Under a floor robot, a swivelling gear housing with two wheels needs a lower half that keeps dust out, holds the axle in when the robot is lifted and turns with the housing in a 53 mm round well. With z up from the floor on the swivel axis, the 26 x 20 mm housing ends at z = 12, where the 3 mm axle runs along x, and has bosses for 2.3 x 8 mm pan-head tapping screws at (0, ±16), whose ends reach down to z = 11.2 and taper from 4.55 mm across at z = 12 to 4.35 at the tip; the wheels are 6 mm wide at x = ±17 with tyres 24.6 mm across, and a gear of 7.95 mm radius turns on the axle between x = 3.5 and 6.7. It must pass over tile edges 1 mm high, takes a share of the 27 N with which the axle pushes sideways when the robot is shoved, and is needed 200,000 times a year.

The axle runs in this half too, so it is moulded in acetal, with half-round seats of 3.15 in the walls that meet the housing.

Because it turns in the well, it is a round dish 50 across, which leaves 1.5 all round. Its floor is 1.5 thick with its underside at z = 3.5. The gear reaches down to z = 4.05 and would rub on that floor, so a narrow trough with a 1.2 wall dips under it with 0.5 of room. The trough's lowest point is 2.35 above the ground, clear of a 1 mm edge.

Two windows of 7.4 x 21.6 let the wheels through. At the floor's upper face the tyre is 20.2 long, so it has 0.7 at each end. The screw posts take the housing's bosses in 0.8 deep recesses, which align the two bearing halves and pass the sideways load on. The screw heads are sunk from below.

The model, in CadQuery:

```python
"""Carrier cover. Round dish that closes the well, with the lower halves of the axle's bearings"""

import math
import cadquery as cq

THIN = 1.5  # inner mouldings
FINE_DRAFT = 0.6  # degrees, on ribs and in bores
ROOT_R = THIN / 2  # inside corners between walls
CLEAR = 2.6
BOSS = 4.6
BORE = 5.2
SPIGOT = 0.8
CROWN_MODULE = 0.8
PINION_TEETH = 10
PINION_SHIFT = 0.3
CROWN_R = (6.4, 7.8)
CROWN_RIM, CROWN_WEB = CROWN_R[1] + 0.15, 1.5
CROWN_ROOT = CROWN_MODULE * (PINION_TEETH / 2 + PINION_SHIFT + 1.25)  # foot of the gear's teeth, from the swivel axis
SHAFT_D = 3
RUN_FIT = 0.15
RUN_BORE = SHAFT_D + RUN_FIT
AXLE_L = 40
TYRE_D = 24
AXLE_Z = TYRE_D / 2
WHEEL_W = 6
WHEEL_X = (AXLE_L - WHEEL_W) / 2
CARRIER_D, CARRIER_UNDER, CARRIER_RIM = 50, 3.5, 9
CHAMBER, CHEEK = (22, 17), 2  # room round the crown gear, and the thickness of its end walls, which are the axle's bearings
HOUSING = (CHAMBER[0] + 2 * CHEEK, CHAMBER[1] + 2 * THIN)
BLISTER_PLAY, BLISTER_WALL = 0.5, 1.2  # in the cover, under the crown gear
CARRIER_SPOTS = [(0, -16), (0, 16)]


def tan(degrees):
    return math.tan(math.radians(degrees))


COVER_SCREW_Z = AXLE_Z - SPIGOT - THIN
WHEEL_WINDOW = (WHEEL_W + 1.4, 21.6)

r, floor = CARRIER_D / 2, CARRIER_UNDER + THIN
height = AXLE_Z - floor
grow = height * tan(FINE_DRAFT)


def blister(grow):
    """The trough that the crown gear dips into, larger by grow all round."""
    room = BLISTER_PLAY + grow
    radius = CROWN_RIM + room
    half = math.sqrt(radius**2 - height**2)
    return (
        cq.Workplane("YZ", origin=(CROWN_ROOT, 0, 0))
        .moveTo(-half, floor)
        .threePointArc((0, AXLE_Z - radius), (half, floor))
        .close()
        .extrude(CROWN_WEB + room, both=True)
    )


dish = (
    cq.Workplane("XZ")
    .polyline([(0, CARRIER_UNDER), (r - 0.1, CARRIER_UNDER), (r, CARRIER_RIM), (r - THIN, CARRIER_RIM), (r - THIN - 0.1, floor), (0, floor)])
    .close()
    .revolve(360, (0, 0, 0), (0, 1, 0))
    .faces("<Z")
    .edges()
    .fillet(ROOT_R + THIN)
)

housing = (
    cq.Workplane("XY", origin=(0, 0, floor))
    .sketch()
    .rect(HOUSING[0] + 2 * grow, HOUSING[1] + 2 * grow)
    .vertices()
    .fillet(3 + grow)
    .finalize()
    .extrude(height, taper=FINE_DRAFT)
)

posts = (
    cq.Workplane("XY", origin=(0, 0, floor))
    .pushPoints(CARRIER_SPOTS)
    .circle((BORE + 2.6) / 2 + grow)
    .extrude(height, taper=FINE_DRAFT)
)

# the inside corners in which the rim, housing and posts leave the floor
cover = (
    dish.union(housing)
    .union(posts)
    .edges(cq.selectors.BoxSelector((-r, -r, floor - 0.01), (r, r, floor + 0.01)))
    .fillet(ROOT_R)
    .union(blister(BLISTER_WALL))
)

chamber = (
    cq.Workplane("XY", origin=(0, 0, floor))
    .sketch()
    .rect(*CHAMBER)
    .vertices()
    .fillet(THIN)
    .finalize()
    .extrude(height, taper=-FINE_DRAFT)
    .faces("<Z")
    .edges()
    .fillet(ROOT_R)
)

axle = cq.Workplane("YZ", origin=(0, 0, AXLE_Z)).circle(RUN_BORE / 2).extrude(WHEEL_X, both=True)

windows = (
    cq.Workplane("XY", origin=(0, 0, CARRIER_UNDER))
    .pushPoints([(-WHEEL_X, 0), (WHEEL_X, 0)])
    .rect(*WHEEL_WINDOW)
    .extrude(floor + 1 - CARRIER_UNDER)
    .edges("|Z")
    .fillet(1)
)

screw_bores = (
    cq.Workplane("XY", origin=(0, 0, CARRIER_UNDER))
    .pushPoints(CARRIER_SPOTS)
    .circle(BORE / 2 + (COVER_SCREW_Z - CARRIER_UNDER) * tan(FINE_DRAFT))
    .extrude(COVER_SCREW_Z - CARRIER_UNDER, taper=FINE_DRAFT)
)

spigot_seats = (
    cq.Workplane("XY", origin=(0, 0, AXLE_Z - SPIGOT))
    .pushPoints(CARRIER_SPOTS)
    .circle(BOSS / 2)
    .extrude(SPIGOT, taper=-7)
)

screw_holes = (
    cq.Workplane("XY", origin=(0, 0, CARRIER_UNDER))
    .pushPoints(CARRIER_SPOTS)
    .circle(CLEAR / 2)
    .extrude(AXLE_Z - CARRIER_UNDER)
)

result = (
    cover.cut(chamber)
    .cut(blister(0))
    .cut(axle)
    .cut(windows)
    .cut(screw_bores)
    .cut(spigot_seats)
    .cut(screw_holes)
)
```
